Users hold a micrometer by the bow of its iron frame, and their warmth makes the frame grow. This cover keeps the fingers of one side off the metal; a matching cover closes the other side.

1. Datum: spindle axis (y = 0), anvil crown (x = 0), frame mid-plane (z = 0).
2. The frame's face is at z = 4. Its outline runs from x = -16 to 45 and down to y = -45.5, with 20.5 mm lower corners. A recess in the face, 10 mm wide and 1.8 mm deep, lies along y = -34.
3. The throat's floor is at y = -24, with 10 mm corners, between x = -3.8 and 28.7. The cover must stay out of it.
4. The other cover has two sockets through the frame at (-2, -34) and (31, -34), 2.7 mm bore, open at z = 3 and 7 mm deep. Its rim ends at z = -0.1.
5. Oil, coolant mist and hand grip only. It is never removed.
6. 4,000 a year.

The cover has to insulate, follow a curved outline and carry its own fixing, so I mould it in ABS. The face is 1.6 mm thick and the rim 1.2 mm, with 3 degrees of draft.

The rim stands 0.8 mm off the frame's edge at the seam, so a rough casting still fits. It ends 0.1 mm short of the mid-plane; the 0.2 mm seam lets both covers seat on the frame before their rims meet. The face bridges the frame's recess and traps air there.

The outline is 65 x 27 mm. Its top edge dips 5.5 mm to pass 2 mm below the throat's floor.

Two pegs, 2.5 mm across and 6 mm long, reach 5 mm into the sockets, with 0.1 mm all round for cement. They point along the mould's pull and have 0.4 mm fillets at the root.

The model, in CadQuery:

```python
"""Front cover."""

import math

import cadquery as cq

FRAME_T = 8
COVER_LEFT, COVER_RIGHT, COVER_TOP, COVER_LOW, COVER_R = -18, 47, -20.5, -47.5, 22.5
NOTCH_FROM, NOTCH_TO, NOTCH_DEEP, NOTCH_R, CORNER_R = -4, 27.6, 5.5, 9, 2.2
WALL = 1.6
RIM = 1.2
COVER_EDGE = 0.6
INSIDE_R = 0.4
COVER_DRAFT = 3
SEAM = 0.2
PEGS = [(-2, -34), (31, -34)]
PEG_D = 2.5
PEG_L = 6
PEG_DRAFT = 0.5


def rounded(*corners):
    """A face through corners (x, y, radius)."""
    points = [corner[:2] for corner in corners]
    outline = cq.Sketch().polygon(points + points[:1])
    for x, y, radius in corners:
        if radius:
            outline = outline.vertices(cq.selectors.NearestToPointSelector((x, y, 0))).fillet(radius).reset()
    return outline


def drafted(plan, height, angle):
    """A plan raised from the parting at z = 0, with draft on its walls."""
    return cq.Workplane("XY").placeSketch(plan).extrude(height, taper=angle)


def cover_room():
    """What a cover leaves free for the frame."""
    left, right, low = COVER_LEFT + RIM, COVER_RIGHT - RIM, COVER_LOW + RIM
    plan = rounded((left, -15, 0), (left, low, COVER_R - RIM), (right, low, COVER_R - RIM), (right, -15, 0))
    return drafted(plan, FRAME_T / 2, COVER_DRAFT).faces(">Z").edges().fillet(INSIDE_R)


def cover_shell():
    """A cover on the front side of the frame, with its rim round the frame's back."""
    dip = COVER_TOP - NOTCH_DEEP
    plan = rounded((COVER_LEFT, COVER_TOP, CORNER_R), (COVER_LEFT, COVER_LOW, COVER_R), (COVER_RIGHT, COVER_LOW, COVER_R),
                   (COVER_RIGHT, COVER_TOP, CORNER_R), (NOTCH_TO, COVER_TOP, CORNER_R), (NOTCH_TO - NOTCH_DEEP, dip, NOTCH_R),
                   (NOTCH_FROM + NOTCH_DEEP, dip, NOTCH_R), (NOTCH_FROM, COVER_TOP, CORNER_R))
    return (
        drafted(plan, (FRAME_T - SEAM) / 2 + WALL, COVER_DRAFT)
        .translate((0, 0, SEAM / 2))
        .faces(">Z").edges().fillet(COVER_EDGE)
        .cut(cover_room())
    )


def is_peg_root(edge):
    return abs(edge.Center().z - FRAME_T / 2) < 1e-3 and abs(edge.radius() - PEG_D / 2) < 1e-3


peg = cq.Solid.makeCone(
    PEG_D / 2,
    PEG_D / 2 - PEG_L * math.tan(math.radians(PEG_DRAFT)),
    PEG_L,
    cq.Vector(0, 0, 0),
    cq.Vector(0, 0, -1),
)
pegs = (
    cq.Workplane("XY", origin=(0, 0, FRAME_T / 2))
    .pushPoints(PEGS)
    .eachpoint(lambda loc: peg.moved(loc))
)

result = cover_shell().union(pegs).edges("%CIRCLE").filter(is_peg_root).fillet(INSIDE_R)
```
